A tool changer does not fit a robot's standard flange directly. A part between them is needed.
- Datum: the flange's face and axis.
- Flange: 160 mm outside, recess 80 H7 x 8 deep, six M10 threads 15 deep on a 125 circle (first at 30 degrees), pin hole 10 H7 x 10 deep at (62.5, 0).
- Changer: 134 mm across and flat, so it covers the flange screws. It has a 40 mm pilot and a 6 mm pin at (0, 30), both 5 long, and six M8 screws on a 90 circle (first at 0 degrees) that reach 10 mm past its face.
- Load: tools up to 100 kg; 1,200 N m of twist at peak.
- Tools must return to the same place.
- 1,500 a year.

The changer lies over the flange screws, so their heads must sink. In an 18 mm plate, counterbores 11 deep hide the 10 mm heads of M10 x 20 screws. That leaves 7 mm under each head and 13 mm of screw in the flange. C45 stands the pressure on those 7 mm. At 40 kN a screw and a friction of 0.12, the joint holds 6 x 40 x 0.12 x 62.5 = 1,800 N m.

For position, a spigot 6 high enters the 80 mm recess, and a 10 mm hole takes a pressed pin that clocks it. On the other face, seats of 40 and 6 mm, each 6 deep, take the changer's pilot and pin. The M8 threads run right through, but their screws grip too little at peak twist: at 25 kN each they hold 6 x 25 x 0.12 x 45 = 810 N m, 390 short of the 1,200. So two hardened dowels, 10 mm thick and 30 long, join plate and changer at (30, 0) and (-30, 0), 15 mm deep in each. They can take the whole twist, at 1,200 / 0.06 = 20 kN each. With the two screwed together, the holes are drilled and reamed from the spigot's face, right through the plate and 18 mm into the changer, whose maker is asked to allow them. Plate and changer then stay a pair, but are parted once more, as the changer would cover the flange screws. The dowels are pressed into the plate, the plate is screwed to the flange, and a mallet drives the changer over the dowels. The joint is still to be tested at peak twist.

The blank is laser-cut, a disc of 85 mm radius with a plain ear on one side. Faces and spigot are turned, so they run true to each other; the holes follow. The plate is blackened.

CAD program (OpenSCAD, mm):

```openscad
/* Tool adapter. */

$fn = 96;
eps = 0.01;

CLEAR_10 = 11;  // ISO 273 medium
LEAD_IN = 0.5;
PILOT_SLIP = 0.05;  // off the spigot's diameter: within the play of H7/h7, which is 0 to 0.06 at 80 mm

// A bolt circle; with half, the holes straddle the first axis.
function ring(diameter, count, half = true) =
    [for (k = [0 : count - 1])
        let (angle = 360 * (k + (half ? 0.5 : 0)) / count)
        diameter / 2 * [cos(angle), sin(angle)]];

TOOL_FLANGE_RECESS = 80;
FLANGE_THREADS_AT = ring(125, 6);
FLANGE_PIN_AT = [62.5, 0];
FLANGE_PIN = 10;

ADAPTER_RADIUS = 85;
ADAPTER_THICK = 18;
ADAPTER_EAR = [-108, 0];
ADAPTER_EAR_R = 20;
ADAPTER_SPIGOT_HIGH = 6;
ADAPTER_COUNTERBORE = [18, 11];  // diameter, depth

CHANGER_THREADS_AT = ring(90, 6, half = false);
CHANGER_THREAD = 8;
CHANGER_DOWELS_AT = [[30, 0], [-30, 0]];  // for the dowels that take the twist; reamed together with the changer
CHANGER_DOWEL = 10;
CHANGER_PILOT = [40, 5];  // diameter, height
CHANGER_PIN = 6;
CHANGER_PIN_AT = [0, 30];
SEAT_DEPTH = CHANGER_PILOT[1] + 1;

ADAPTER_SPIGOT = TOOL_FLANGE_RECESS - PILOT_SLIP;

// A bore down from the origin; one that fits has a lead-in.
module bore(d, depth, fit = false) {
    translate([0, 0, -depth])
        cylinder(d = d, h = depth + eps);
    if (fit)
        translate([0, 0, -LEAD_IN])
            cylinder(r1 = d / 2, r2 = d / 2 + LEAD_IN + eps, h = LEAD_IN + eps);
}

// Places a bore on the underside, pointing up into the plate.
module underside(at = [0, 0]) {
    translate([at[0], at[1], -ADAPTER_THICK])
        mirror([0, 0, 1])
            children();
}

module adapter_outline() {
    hull() {
        circle(r = ADAPTER_RADIUS, $fn = 360);
        translate(ADAPTER_EAR)
            circle(r = ADAPTER_EAR_R, $fn = 180);
    }
}

module spigot() {
    r = ADAPTER_SPIGOT / 2;
    high = ADAPTER_SPIGOT_HIGH;
    rotate_extrude($fn = 240)
        polygon([[0, -1], [r, -1], [r, high - LEAD_IN], [r - LEAD_IN, high], [0, high]]);
}

difference() {
    union() {
        translate([0, 0, -ADAPTER_THICK])
            linear_extrude(ADAPTER_THICK)
                adapter_outline();
        spigot();
    }

    // Counterbored screw holes to the tool flange
    for (at = FLANGE_THREADS_AT)
        underside(at) {
            bore(ADAPTER_COUNTERBORE[0], ADAPTER_COUNTERBORE[1]);
            bore(CLEAR_10, ADAPTER_THICK + eps);
        }

    // Flange pin
    underside(FLANGE_PIN_AT)
        bore(FLANGE_PIN, ADAPTER_THICK + eps, fit = true);

    // Changer threads
    for (at = CHANGER_THREADS_AT)
        underside(at)
            bore(CHANGER_THREAD, ADAPTER_THICK + eps);

    // Changer dowels, from the top of the spigot
    for (at = CHANGER_DOWELS_AT)
        translate([at[0], at[1], ADAPTER_SPIGOT_HIGH])
            bore(CHANGER_DOWEL, ADAPTER_SPIGOT_HIGH + ADAPTER_THICK + eps, fit = true);

    // Seats for the changer's pilot and pin
    underside()
        bore(CHANGER_PILOT[0], SEAT_DEPTH, fit = true, $fn = 240);
    underside(CHANGER_PIN_AT)
        bore(CHANGER_PIN, SEAT_DEPTH, fit = true);
}
```
